Lower length of a crane mast, 4,578 mm between its foot flange and the upper length. Its faces must be 350 mm apart along the aisle and 250 across. It takes 15 kN·m across the aisle and 12 kN down. Heights from the foot:
- Carriage side, centre line: M10 rail screws end 5.5 mm inside the face, every 530 mm from 143 to 3,853, then 3,943 and 4,473.
- Back: cables enter at 528, 45 mm either side of centre, and leave at 3,728. Stop button: M6 at 4,283 and 4,373, cable at 4,218.
- Front: switch cam, M6 at 743 and 833, 145 mm toward the carriage.
- Front and back: ladder, M6 at 3,881 and 3,905, 140 mm outward.
- Cables must be reachable at 478 on the outer face, and at 3,658 in front, 80 mm toward the carriage.

100 a year, indoors.

The outside sizes match a stock hollow section, 350 x 250 mm, so I saw that to length. A box welded from plate would need four long seams for the same result.

With a 6 mm wall it has about 75 million mm⁴ across the aisle, and 15 kN·m gives 15,000,000 x 125 / 75,000,000 = 25 MPa. The low stress leaves room for the holes and keeps the mast stiff. Six millimetres also gives six turns to each M6 thread, so button, cam and ladder need no nuts inside.

The ten rail screws get 14 mm clearance holes, so their tips never touch the wall. All cable ways and reach-in holes are 50 mm, one size for grommets and plugs, except 24 mm for the button's single cable. Everything is drilled in a jig. The M6 threads are tapped after welding and masked for painting.

The part in OpenSCAD (millimetres):

```openscad
// Near lower mast.

$fn = 96;
eps = 0.1;

function grid(us, vs) = [for (u = us, v = vs) [u, v]];
function pair(size) = [-size, size];
function row(first, pitch, count) = [for (k = [0 : count - 1]) first + k * pitch];

CLEAR_12 = 14;  // ISO 273
SHIM_T = 2;
BEAM_H = 280;
BEAM_Z = 195;
BEAM_TOP = BEAM_Z + BEAM_H;
MAST_X = 1225;
MAST_L = 350;
MAST_W = 250;
MAST_WALL = 6;
FOOT_T = 25;
PAD_T = 20;
MAST_Z = BEAM_TOP + PAD_T + SHIM_T + FOOT_T;
SPLICE_Z = 5100;  // two lengths of tube, butt-welded and ground flush
GUIDE_BAR_L = 3800;
GUIDE_BAR_Z = 620;
GUIDE_BAR_ZS = row(GUIDE_BAR_Z, GUIDE_BAR_L, 2);
GUIDE_BAR_SCREWS = row(45, 530, 8);
MAST_HOLE_D = 50;
HAND_HOLE_Z = 1000;
SIGHT_Z = 6880;
NEAR_SIGHT_X = 50;
LOW_SIGHT_X = -80;
LOW_SIGHT_Z = 4180;
INLET_Z = 1050;
POWER_INLET_X = -45;
SIGNAL_INLET_X = 45;
CHAIN_OUTLET_Z = 4250;
NEAR_MAST_WAYS = [
    [POWER_INLET_X, INLET_Z],
    [SIGNAL_INLET_X, INLET_Z],
    [0, CHAIN_OUTLET_Z]
];
STATION_Z = 4850;
STATION_DROP = 110;
CAM_ZS = [1310, 7830];
CAM_X = -145;
CAM_SCREWS = pair(45);
SWITCH_SCREWS = pair(45);
SMALL_WAY = 24;
STAY_X = -1365;
STAY_ZS = row(4415, 885, 5);
STAY_SCREWS = pair(12);

bottom = MAST_Z;
top = SPLICE_Z;

// Turns about z that bring a hole's face round from -Y
FACE_FRONT = 0;    // -Y
FACE_RIGHT = 90;   // +X
FACE_BACK = 180;   // +Y
FACE_LEFT = 270;   // -X

module rounded_rectangle(width, height, r)
    offset(r = r)
        square([width - 2 * r, height - 2 * r], center = true);

// EN 10219 hollow section.
module hollow(width, height, wall)
    difference() {
        rounded_rectangle(width, height, 2 * wall);
        rounded_rectangle(width - 2 * wall, height - 2 * wall, wall);
    }

// What drills take out of one wall; centres are [across the face, height above the floor].
module bores(face, diameter, centres) {
    reach = (face % 180 == 0 ? MAST_W : MAST_L) / 2;
    for (c = centres)
        if (bottom < c[1] && c[1] < top)
            translate([0, 0, -bottom])
                rotate([90, 0, face])
                    translate([c[0], c[1], reach - MAST_WALL - eps])
                        cylinder(d = diameter, h = MAST_WALL + 2 * eps);
}

module station_holes(face, z) {
    bores(face, 6, [for (v = SWITCH_SCREWS) [0, z + v]]);
    bores(face, SMALL_WAY, [[0, z - STATION_DROP]]);
}

module near_mast_holes() {
    // Screw tips
    bores(FACE_LEFT, CLEAR_12, [for (p = grid(GUIDE_BAR_ZS, GUIDE_BAR_SCREWS)) [0, p[0] + p[1]]]);

    bores(FACE_RIGHT, MAST_HOLE_D, [[0, HAND_HOLE_Z]]);
    bores(FACE_BACK, MAST_HOLE_D, [[-NEAR_SIGHT_X, SIGHT_Z], [-LOW_SIGHT_X, LOW_SIGHT_Z]]);
    bores(FACE_FRONT, MAST_HOLE_D, NEAR_MAST_WAYS);

    for (side = [-1, 1])
        bores(side > 0 ? FACE_BACK : FACE_FRONT, 6,
              [for (z = STAY_ZS, v = STAY_SCREWS) [side * (STAY_X + MAST_X), z + v]]);

    bores(FACE_BACK, 6, [for (z = CAM_ZS, v = CAM_SCREWS) [-CAM_X, z + v]]);
    station_holes(FACE_FRONT, STATION_Z);
}

difference() {
    linear_extrude(height = top - bottom)
        hollow(MAST_L, MAST_W, MAST_WALL);
    near_mast_holes();
}
```
